- Where it sits: on a 3 mm dowel, between a swinging wooden spoke and the wooden ring (in two places a rail) next to it, one on each side of the spoke.
- What it does: takes up part of the side room, so that the spoke stays near its plane.
- Room: 0.65 mm on each side of the spoke. The row needs about 0.9 mm left open in all, because its wood swells in damp air.
- Neighbours: the ring is 5.5 mm across, and the model rolls on it, so nothing may stand out beyond it. The spoke's eye has a flat face 4.0 mm across.
- Motion: the spoke rocks by hand against it, with hardly any side force.
- Some rows will come out short and need more filling.
- 200 a year, plus spares.

The two gaps make 1.3 mm, and 0.9 mm has to stay open, so each side takes 0.2 mm. That leaves 0.45 mm beside the spoke.

Plywood isn't sold that thin, and wood would add to the swelling. Polyester shim stock comes at 0.2 mm, keeps its thickness in damp air and gives the spoke a smooth face to rub on. A laser cuts it without a punch, which suits a few hundred a year.

The outside is 5.5 mm, flush with the ring, so it covers the whole face of the spoke's eye and doesn't lift the model off its rings. The bore is 3.2 mm, to slide on the dowel. It lies there dry, without glue, so a short row simply takes a second one.

The part in CadQuery (millimetres):

```python
"""Shim."""

import cadquery as cq

DOWEL_D = 3
RUN_FIT = 0.2                   # on the diameter of the dowel
EYE_HOLE = DOWEL_D + RUN_FIT
RING_D = 5.5
SHIM_THICK = 0.2                # on each side of a spoke in a row of rings
bore = EYE_HOLE
thick = SHIM_THICK

result = (
    cq.Workplane("XY")
    .circle(RING_D / 2)
    .circle(bore / 2)
    .extrude(thick)
)
```
